Four equal posts hold up the plate on which a robot arm stands, inside a mobile cart. That is 160 posts a year.

Put z = 0 on the lower steel plate; the upper plate's underside is at z = 434 mm. The post centres form a rectangle of 260 x 190 mm. Both plates end 20 mm outside those centres, and cross rails lie against the posts' outer sides in line with the plate edges. Electrical units begin 29 mm inward from a post's centre.

The arm can twist the upper plate about a vertical axis with 200 N m when it starts or stops. Any sway shows up magnified at the arm's tip, so stiffness matters more than strength. The inside of the cart is dry.

Sway under the 200 N m twist decides the section. A post stands 161 mm from the frame's centre, so each of the four takes 200 / 0.161 / 4 = 310 N sideways.

I use square steel tube, 40 x 40 x 4 mm, in S235. With its rounded corners, its second moment of area is about 116,000 mm⁴. With both ends held, the top moves 310 x 434³ / (12 x 210,000 x 116,000) = 0.09 mm. The bending stress is about 15 MPa at a corner.

The 40 mm width brings the outer faces level with the plate edges, so the rails lie flat on them. It also leaves 9 mm to the electrical units.

The post is sawn square to 434 mm and has no holes. The plates and rails are welded to it, and the finished frame is coated as one.

The model, in FreeCAD:

```python
"""Frame post."""

import FreeCAD as App
import Part
from FreeCAD import Vector

ARM_PLATE_TOP = 600
CASTER_HEIGHT = 110
BASE_PLATE = 20
FRAME_PLATE = 12
ARM_PLATE = 12
POST = 40
BASE_TOP = CASTER_HEIGHT + BASE_PLATE
FRAME_TOP = ARM_PLATE_TOP - ARM_PLATE


def rounded(width, height, radius, length):
    box = Part.makeBox(width, height, length, Vector(-width / 2, -height / 2, 0))
    return box.makeFillet(radius, [e for e in box.Edges if e.BoundBox.ZLength > length / 2])


FLOOR_TOP = BASE_TOP + FRAME_PLATE
POST_LENGTH, POST_WALL = FRAME_TOP - FRAME_PLATE - FLOOR_TOP, 4


def make_post():
    outside = rounded(POST, POST, 6, POST_LENGTH)
    inside = rounded(POST - 2 * POST_WALL, POST - 2 * POST_WALL, 6 - POST_WALL, POST_LENGTH)
    return outside.cut(inside)


result = make_post()
Part.show(result)
```
